The rear compartment of a bearing heater needs its roof and back wall. Separate flat pieces close the two sides, and separate ribs stiffen the roof. Datum: top of the base, under the core's centre; y rearwards, heights upwards.

- Outside width 420 mm; back wall at y = 180, standing on the base.
- In front is an insulating panel, rear face at y = 56, from 99 mm up. Metal that reaches up to 119 mm lies just beyond it. Roof and metal must never touch: they would close a live turn round the core. A separate silicone mat, 2 mm thick, is glued over the whole roof; its lip presses on the panel and seals the gap.
- A breaker's nose, 45 mm wide, 13 to 49 mm high, comes through at x = −15. A cable gland, 35 mm across corners, sits at x = 56, height 31. Both stay put when the hood is taken off: 13 mm up, 6 mm back to pass the screw heads that stand 3 mm out of the insulating panel, then straight up.
- Screwdriver holes of 10 mm lie right behind the wall at x = −53.5 and 23.5; keep them covered.
- Warm air must leave at the back.

Oily workshop with steel swarf; 400 a year.

One sheet with one bend makes both faces: 1.5 mm stainless 304, lasered, folded and brushed, which stands oil and wiping without paint.

The roof starts at y = 57, 116 mm up. Its end is square to the slope, so the lower corner reaches forward to y = 56.4. That leaves 0.4 mm to the insulating panel and keeps the edge 3 mm below the top of the metal beyond it, with the panel between them. From there it falls at 24.5° to 60 mm at the back wall, so swarf and tools tend to slide away from the gap. A chip that stays could still reach over the panel's 3 mm top edge and close the turn; the mat prevents that, so the heater must not run without it.

Because the hood lifts off upwards, the openings for breaker and gland are notches from the lower edge, not holes. The breaker's is 62 mm wide and 50 high, the gland's 38 wide and also 50 high. The first runs from x = −46 to 16 and the second starts at 37, so the screwdriver holes, which begin at −48.5 and 18.5, stay covered.

Air leaves through ten upright slots on each side, centred at x = ±140, 30 × 4 mm: about 2,330 mm², and too narrow for a finger.

The model, in CadQuery:

```python
"""Rear hood. Notched for the breaker's nose and the gland; it covers the rear panel's screwdriver holes. Origin: on the top of the base, under the core's centre."""

import cadquery as cq

SIDES = (-1, 1)
CASTOR_X = 140
WIDTH = 420
REAR_Y = 180
BEND_R = 1.5
VENT_W = 4
VENT_L = 30
VENT_PITCH = 10
SHEET = 1.5
POST_BACK = 53
SADDLE_H = 119
BACK_T = 3
HOOD_EDGE, HOOD_H = (POST_BACK + BACK_T + 1, SADDLE_H - 3), 60
HOOD_LINE = [HOOD_EDGE, (REAR_Y, HOOD_H), (REAR_Y, 0)]
BREAKER_NOTCH, GLAND_NOTCH = (62, 50), 38
BREAKER_X = -15
GLAND_X = 56
ENTRY_H = 31


def other_face(line, thickness):
    """The corners of a folded sheet's second face; the metal lies to the right of the line."""
    ways = [(cq.Vector(*b) - cq.Vector(*a)).normalized() for a, b in zip(line, line[1:])]
    rights = [cq.Vector(way.y, -way.x) for way in ways]
    points = [cq.Vector(*p) + (a + b) * (thickness / (1 + a.dot(b))) for p, a, b in zip(line, rights[:1] + rights, rights + rights[-1:])]
    return [(p.x, p.y) for p in points]


inner_line = other_face(HOOD_LINE, SHEET)

hood = (
    cq.Workplane("YZ")
    .polyline(inner_line + HOOD_LINE[::-1])
    .close()
    .extrude(WIDTH / 2, both=True)
)
hood = hood.edges("|X").edges(cq.selectors.NearestToPointSelector((0, *inner_line[1]))).fillet(BEND_R)
hood = hood.edges("|X").edges(cq.selectors.NearestToPointSelector((0, *HOOD_LINE[1]))).fillet(BEND_R + SHEET)

breaker_notch = (
    cq.Workplane("XZ", origin=(BREAKER_X, REAR_Y, 0))
    .rect(BREAKER_NOTCH[0], 2 * BREAKER_NOTCH[1])
    .extrude(SHEET)
    .edges("|Y")
    .fillet(10)
)
gland_notch = (
    cq.Workplane("XZ", origin=(GLAND_X, REAR_Y, 0))
    .slot2D(2 * ENTRY_H + GLAND_NOTCH, GLAND_NOTCH, 90)
    .extrude(SHEET)
)
hood = hood.cut(breaker_notch).cut(gland_notch)

for s in SIDES:
    vents = (
        cq.Workplane("XZ", origin=(s * CASTOR_X, REAR_Y, ENTRY_H))
        .rarray(VENT_PITCH, 1, 10, 1)
        .slot2D(VENT_L, VENT_W, 90)
        .extrude(SHEET)
    )
    hood = hood.cut(vents)

result = hood
```
